Disposable syringe barrel for a dispenser that throws drops from it. Datum: its axis and tip, z up.

- Holds 4 mL at up to 14 bar; throws free drops of 0.5 to 13 µL.
- Piston, seated: nose 0.63 wide at z 0.9, widening to 5.7 at z 12.5; around it a hollow, 6.4 inside at its roof at z 12.5, open downward; a sealing lip on a skirt 0.36 thick, 7.62 when free, at z 11.5; body 7.3. Hardly any air may stay trapped.
- Hangs by a quarter turn in a plate with its top at z 127: hole 14.2, straight over the top 1.8, with a slot 10 × 22.
- Above the plate: a recess 21.4 wide, 1.9 high, with a 7.3 island in the middle; two 2.5 mm balls press with 7 N at (±8.3, ∓2.4); two round stops, radius 3.05 about (7.6, 7.6) and (-7.6, -7.6), end the turn with the wings along x.
- Passes a 9.8 slot at z 31 to 34.
- Salts and polymers; used once; under €1 with its piston.

1,000 a year with machines, about 20,000 as replacements.

At this price and number only moulding will do, and polypropylene resists the liquids. The lip must seal and drag alike over the whole stroke, so the 7.5 mm bore is parallel, on a polished core pin. Only the outside has draft, 0.5°. The wall grows from 0.8 mm near the tip to 1.8 mm at the top, where the melt enters. At 14 bar the thin end carries 1.4 × 7.5 / 1.6 = 6.6 MPa.

The floor follows the piston's nose, and a ridge fills the hollow behind it, so little air is left. The orifice is 0.5 mm wide and 0.6 mm long.

A 13.9 mm collar centres the barrel in its hole. Two wings, 9 mm wide and 1.8 mm thick, carry it; their ramped edges lift the balls, which drop into 0.25 mm dimples at the end of the turn. The wings' tips are flat, so that gate marks clear the slot. Eight thin ribs join neck and collar.

The part in CadQuery (millimetres):

```python
"""Barrel."""

import math
import cadquery as cq

SIDES = (-1, 1)
HOOD_Z = 275
SOCKET_T = 12
SOCKET_TOP = HOOD_Z + SOCKET_T
TIP_Z, TIP_D, TIP_L, BARREL_D, BARREL_DRAFT = 160, 2, 11, 9.1, 0.5
BORE, ORIFICE, ORIFICE_L, CONE_Z, CONE_D, MOUTH_D, MOUTH_L = 7.5, 0.5, 0.6, 12.5, 5.7, 8.3, 0.8
BARREL_L = SOCKET_TOP - TIP_Z
RIB_L, RIB_T, RIBS = 29, 1.2, 8
COLLAR_D, COLLAR_L, WING_SPAN, WING_W, WING_T, WING_R = 13.9, 1.6, 21, 9, 1.8, 1.5  # twist lock
GATE_FLAT = 0.4  # off each wing's tip, so that the gate's vestige clears the plate's slot and the recess above it
RAMP_H, RAMP_W = 0.7, 1  # round the wings' top: it finds the plate's slot and lifts the balls
DETENTS, DIMPLE = [(s * 8.3, -s * 2.4) for s in SIDES], 0.25  # a ball presses on each wing with 7 N
PLUNGER_BALL = 2.5
LIP_Z = 11.5
SKIRT_T = 0.36
HOLLOW_D, RIDGE_GAP = 6.4, 0.1  # the hollow under the skirt; a ridge in the barrel fills it, so that it traps no air


def turned(*profile):
    """A half section as (radius, z) points, revolved about z."""
    return cq.Workplane("XZ").polyline(profile).close().revolve(360, (0, 0, 0), (0, 1, 0))


def barrel_radius(z):
    return BARREL_D / 2 + (z - TIP_L) * math.tan(math.radians(BARREL_DRAFT))


def cone_radius(z):
    """Of the cone inside the barrel's tip."""
    return ORIFICE / 2 + (CONE_D - ORIFICE) / 2 * (z - ORIFICE_L) / (CONE_Z - ORIFICE_L)


def barrel_core():
    """The bore, which is parallel so that the lip seals and meters alike over the whole stroke."""
    top, crest, floor = BARREL_L + WING_T, CONE_Z - RIDGE_GAP, LIP_Z - 2 * RIDGE_GAP
    ridge = [(cone_radius(crest), crest), (HOLLOW_D / 2, crest), (BORE / 2 - SKIRT_T, floor), (BORE / 2, floor)]
    return turned((0, 0), (ORIFICE / 2, 0), (ORIFICE / 2, ORIFICE_L), *ridge, (BORE / 2, top - MOUTH_L), (MOUTH_D / 2, top), (0, top))


neck, root, top = barrel_radius(BARREL_L), barrel_radius(BARREL_L - RIB_L), BARREL_L + WING_T
barrel = turned((0, 0), (TIP_D / 2, 0), (BARREL_D / 2, TIP_L), (neck, BARREL_L), (0, BARREL_L))

rib_in, rib_low, rib_high = root - 0.5, root - 0.1, COLLAR_D / 2 - 0.2
rib = (
    cq.Workplane("XY", origin=(0, 0, BARREL_L - RIB_L))
    .moveTo((rib_in + rib_low) / 2, 0)
    .rect(rib_low - rib_in, RIB_T / 2)
    .workplane(offset=RIB_L - COLLAR_L)
    .moveTo((rib_in + rib_high) / 2, 0)
    .rect(rib_high - rib_in, RIB_T)
    .loft()
)
for k in range(RIBS):
    barrel = barrel.union(rib.rotate((0, 0, 0), (0, 0, 1), 360 * k / RIBS))

outline = (
    cq.Sketch()
    .rect(WING_SPAN - 2 * GATE_FLAT, WING_W)
    .circle(WING_SPAN / 2, mode="i")
    .vertices()
    .fillet(WING_R)
    .reset()
)
wings = (
    cq.Workplane("XY", origin=(0, 0, BARREL_L))
    .placeSketch(outline)
    .extrude(WING_T)
    .faces(">Z")
    .edges()
    .chamfer(RAMP_H, RAMP_W)
)
collar = turned(
    (0, BARREL_L - COLLAR_L),
    (COLLAR_D / 2, BARREL_L - COLLAR_L),
    (COLLAR_D / 2, top - RAMP_H),
    (COLLAR_D / 2 - RAMP_W, top),
    (0, top),
)
dimples = (
    cq.Workplane("XY", origin=(0, 0, top + PLUNGER_BALL / 2 - DIMPLE))
    .pushPoints(DETENTS)
    .sphere(PLUNGER_BALL / 2)
)

result = barrel.union(wings).union(collar).cut(barrel_core()).cut(dimples)
```
